- Closes a worm gearbox, and carries one bearing of the wheel's shaft.
- Datum: the shaft's axis, at the cover's outer face; depth measured inwards, y up.
- The case's rim lies 6.5 mm in, with a gasket squeezed to 0.5 mm. Its outline is a 45.5 mm radius, a head 60 mm wide up to y 82, and 10 mm lobes at x ±32, y ±32.
- The case's round room is 77 mm in diameter.
- The winch frame's leg, a 4 mm steel plate with a 22 mm hole around the shaft, is bolted flat against the cover's outer face, up to y 44.5.
- 5/16 in bolts pass through the lobes. The rim has 10-24 threads at x ±24, y 76.
- The wheel's thrust washer runs 18.7 mm in.
- Shaft 19 mm; bush 22.2 mm outside, 12.7 mm long; shaft seal 25.4 × 3.2 mm at the outside.
- Bearing load, from the rope and the gear's teeth: about 600 N, at worst about 3 kN.
- 120 a year.

The bearing must line up with its partner in the case, and bolts in clearance holes cannot do that. So a round register, 76.95 mm in diameter and 3 mm deep, fits the 77 mm room and centres the cover.

The plate itself is 6 mm thick, too thin for the bush. A boss of 31.75 mm runs inwards to 18.7 mm. It holds the whole bush, and its end face is the stop for the thrust washer. At 3 kN the bush sees 3,000 / (19 × 12.7) = 12 MPa. The seal sits in a recess 3.5 mm deep on the outside. The register and the bush bore are cut in one setting, from the inside, because the bearing lines up only as well as those two agree. The seal recess is then cut from the outside, centred on the bush bore.

The cover is milled from aluminium 6061-T6 and anodised, with the bores masked. It follows the case's outline, so the gasket is backed everywhere. The two small screws beside the worm have flat heads.

CAD program (FreeCAD, mm):

```python
"""Case cover. The origin lies on the shaft's axis at the plate's inner face, and z points outwards: the outer face is at z = 6."""

import math
import FreeCAD as App
import Part
from FreeCAD import Vector

IN = 25.4
NO10_CLEAR, NO10_FLAT = 5.2, 10.4
UNC5_CLEAR = 8.75
SINK_ANGLE = 82
HUB_D = 1.25 * IN
GEARBOX_L = 60
COVER_T = 6
CASE_R = 45.5
HEAD_W = 60
HEAD_TOP = 82
BOLT_AT = 32
LOBE_R = 10
BLEND_R = 6.5  # blends beside the bolt lobes, as on the case
COVER_SCREW_IN = 6
GEAR_W = 19
THRUST_T = 1.6
END_PLAY = 0.2
GEAR_S = GEARBOX_L / 2
ROOM_R, ROOM_FLOOR = 38.5, GEAR_S - GEAR_W / 2 - THRUST_T - END_PLAY
REGISTER_D, REGISTER_L, COVER_BOSS_L = 2 * ROOM_R - 0.05, 3, ROOM_FLOOR - COVER_T
BUSH_D = 7 / 8 * IN
SEAL_D = IN
SEAL_SEAT = 3.5

CASE_BOLTS = [(x, y) for x in (-BOLT_AT, BOLT_AT) for y in (-BOLT_AT, BOLT_AT)]
COVER_SCREWS = [(side * (HEAD_W / 2 - COVER_SCREW_IN), HEAD_TOP - COVER_SCREW_IN) for side in (-1, 1)]

Z = Vector(0, 0, 1)


def is_crease(edge):
    p = edge.CenterOfMass
    upright = abs(p.z - COVER_T / 2) < 0.01
    return upright and any(math.hypot(p.x - x, p.y - y) < LOBE_R + 0.01 for x, y in CASE_BOLTS)


# The seams of the disc and the lobes are turned into the plate, so the rim has none
disc = Part.makeCylinder(CASE_R, COVER_T).rotated(Vector(0, 0, 0), Z, 90)
head = Part.makeBox(HEAD_W, HEAD_TOP, COVER_T, Vector(-HEAD_W / 2, 0, 0))
lobes = [
    Part.makeCylinder(LOBE_R, COVER_T, Vector(x, y, 0)).rotated(
        Vector(x, y, 0), Z, math.degrees(math.atan2(-y, -x))
    )
    for x, y in CASE_BOLTS
]

cover = disc.multiFuse([head] + lobes).removeSplitter()
cover = cover.makeFillet(BLEND_R, [edge for edge in cover.Edges if is_crease(edge)])

register = Part.makeCylinder(REGISTER_D / 2, REGISTER_L, Vector(0, 0, -REGISTER_L))
boss = Part.makeCylinder(HUB_D / 2, COVER_BOSS_L, Vector(0, 0, -COVER_BOSS_L))
cover = cover.fuse(register).fuse(boss)

bush_bore = Part.makeCylinder(BUSH_D / 2, COVER_BOSS_L + COVER_T, Vector(0, 0, -COVER_BOSS_L))
seal_bore = Part.makeCylinder(SEAL_D / 2, SEAL_SEAT, Vector(0, 0, COVER_T - SEAL_SEAT))
cover = cover.cut(bush_bore).cut(seal_bore)

for x, y in CASE_BOLTS:
    cover = cover.cut(Part.makeCylinder(UNC5_CLEAR / 2, COVER_T, Vector(x, y, 0)))

sink_depth = NO10_FLAT / 2 / math.tan(math.radians(SINK_ANGLE / 2))
for x, y in COVER_SCREWS:
    cover = cover.cut(Part.makeCylinder(NO10_CLEAR / 2, COVER_T, Vector(x, y, 0)))
    cover = cover.cut(Part.makeCone(0, NO10_FLAT / 2, sink_depth, Vector(x, y, COVER_T - sink_depth)))

result = cover
Part.show(result)
```
